- The turning barrel of a wheel motor, between the tyre and the magnets' steel ring. z = 0 is its middle.
- Steel ring: 118.28 mm across, z = -16 to 16, pressed in from the +z side. A straight knurl on the 10 mm at its +z end carries the torque when the hub is hot.
- A cover on each end: flange at z = 24.5 either way, a 118.98 mm spigot reaching in to 19, and an O-ring at 22. Each has eight M3 screws on a 125 mm circle that reach 6.5 mm into the hub.
- The covers hold the bearings, so both must line up with the steel ring; the air gap is 0.5 mm.
- Rubber tyre outside, with holes from radius 74; it takes 18 N m.
- A stator of radius 54 enters from one end.
- 20,000 a year, outdoors.

Light weight and volume point to die-cast A380, with only the working faces cut. Both 119 mm registers and the 118.2 mm ring seat are bored in one chucking, which lines up bearings and magnets.

The ring seat is 0.4 mm smaller in radius than the register, so the steel ring passes the O-ring's land without scoring it, then presses in 0.08 mm tight. A ledge 2 mm wide stops it at z = -16. Its radius of 57.5 clears the stator.

The wall is about 4.5 mm, too thin for M3 threads. The outside therefore swells into a rib of 4 mm radius behind each screw. The same eight ribs key the tyre, so its torque needs no glue. Threads are 7.5 mm deep. The outside has 1 degree of draft each way from a parting line at the middle.

The part in CadQuery (millimetres):

```python
"""Hub."""

from math import hypot, radians, tan
import cadquery as cq

HUB_Z = 24.5  # its two faces
HUB_R, HUB_BORE_R, HUB_RIB_R, HUB_FILLET = 64, 59.5, 4, 2
RING_SEAT_R, RING_STEP_L = 59.1, 1.5  # smaller than the bore, so that the flux ring's knurl passes clear of the O-ring's land
LEDGE_R, LEDGE_W = 57.5, 2  # stops the flux ring
SCREWS, SCREW_R = 8, 62.5
SCREW_D = 3
SCREW_TAP_DEPTH = 7.5
SCREW_DRILL_DEPTH = 10
TAP_DRILL_D = 2.5
CAST_STOCK = 0.5
CORE_DRAFT = 3
CAVITY_DRAFT = 1
LEAD_IN = 0.5
COVER_R = 70.3
FLUX_RING_L = 32
CORE_SLOPE, CAVITY_SLOPE = tan(radians(CORE_DRAFT)), tan(radians(CAVITY_DRAFT))


def revolved(corners):
    """A half section in the XZ plane through (r, z) corners, turned about Z; a third number rounds that corner."""
    points = [c[:2] for c in corners]
    sketch = cq.Sketch().polygon([*points, points[0]])
    for r, z, radius in (c for c in corners if len(c) == 3):
        sketch = sketch.reset().vertices(cq.selectors.NearestToPointSelector((r, z, 0))).fillet(radius)
    return cq.Workplane("XZ").placeSketch(sketch.reset()).revolve(360, (0, 0, 0), (0, 1, 0))


def hub_face(swell=0):
    """The hub's outline: a barrel with a rib behind each screw, which keys the tyre."""
    return (
        cq.Sketch()
        .circle(HUB_R + swell)
        .parray(SCREW_R, 0, 360, SCREWS)
        .circle(HUB_RIB_R + swell)
        .reset()
        .clean()
        .vertices()
        .filter(lambda v: abs(hypot(v.X, v.Y) - HUB_R - swell) < 0.01)
        .fillet(HUB_FILLET - swell)
        .reset()
    )


def hub_casting():
    """The hub as cast: parted at its middle outside, and at the ledge inside."""
    end, swell = HUB_Z + CAST_STOCK, (HUB_Z + CAST_STOCK) * CAVITY_SLOPE
    top, bottom = -FLUX_RING_L / 2 + CAST_STOCK, -FLUX_RING_L / 2 - LEDGE_W - CAST_STOCK
    mouth_r, seat_r, step = HUB_BORE_R - CAST_STOCK / 2, RING_SEAT_R - CAST_STOCK / 2, FLUX_RING_L / 2
    core = revolved([
        (0, end),
        (mouth_r, end),
        (seat_r, step),
        (seat_r - (step - top) * CAVITY_SLOPE, top, 0.5),
        (LEDGE_R + 0.15, top),
        (LEDGE_R, (top + bottom) / 2),
        (LEDGE_R + 0.15, bottom),
        (mouth_r - (end + bottom) * CORE_SLOPE, bottom, 0.5),
        (mouth_r, -end),
        (0, -end),
    ])
    return (
        cq.Workplane("XY")
        .placeSketch(hub_face(swell))
        .extrude(end, taper=CAVITY_DRAFT)
        .mirror("XY", union=True)
        .cut(core)
    )


def screw_hole(d, drill_d, tap_depth, drill_depth):
    """A tapped hole down from z = 0: thread, the rest of the tap drill's hole, and its point."""
    return revolved([
        (0, 0),
        (d / 2, 0),
        (d / 2, -tap_depth),
        (drill_d / 2, -tap_depth),
        (drill_d / 2, -drill_depth),
        (0, -drill_depth - drill_d / 2 * tan(radians(20))),
    ])


def hub_bore(side):
    """(r, z) from a cover's register inward to the ledge, with that side up; side 1, the +z end, has the flux ring's seat."""
    end = FLUX_RING_L / 2
    return [(HUB_BORE_R, end + RING_STEP_L), (RING_SEAT_R, end), (RING_SEAT_R, -end)] if side > 0 else [(HUB_BORE_R, end + LEDGE_W)]


hub, hole = hub_casting(), screw_hole(SCREW_D, TAP_DRILL_D, SCREW_TAP_DEPTH, SCREW_DRILL_DEPTH)
for side in (1, -1):
    bore = [(0, HUB_Z + 1), (COVER_R, HUB_Z + 1), (COVER_R, HUB_Z), (HUB_BORE_R + LEAD_IN, HUB_Z), (HUB_BORE_R, HUB_Z - 2 * LEAD_IN), *hub_bore(side)]
    hub = hub.cut(revolved([(r, side * z) for r, z in [*bore, (0, bore[-1][1])]]))
    screws = (
        cq.Workplane(cq.Plane((0, 0, side * HUB_Z), (1, 0, 0), (0, 0, side)))
        .polarArray(SCREW_R, 0, 360, SCREWS)
        .eachpoint(lambda loc: hole.val().moved(loc))
    )
    hub = hub.cut(screws)

result = hub
```
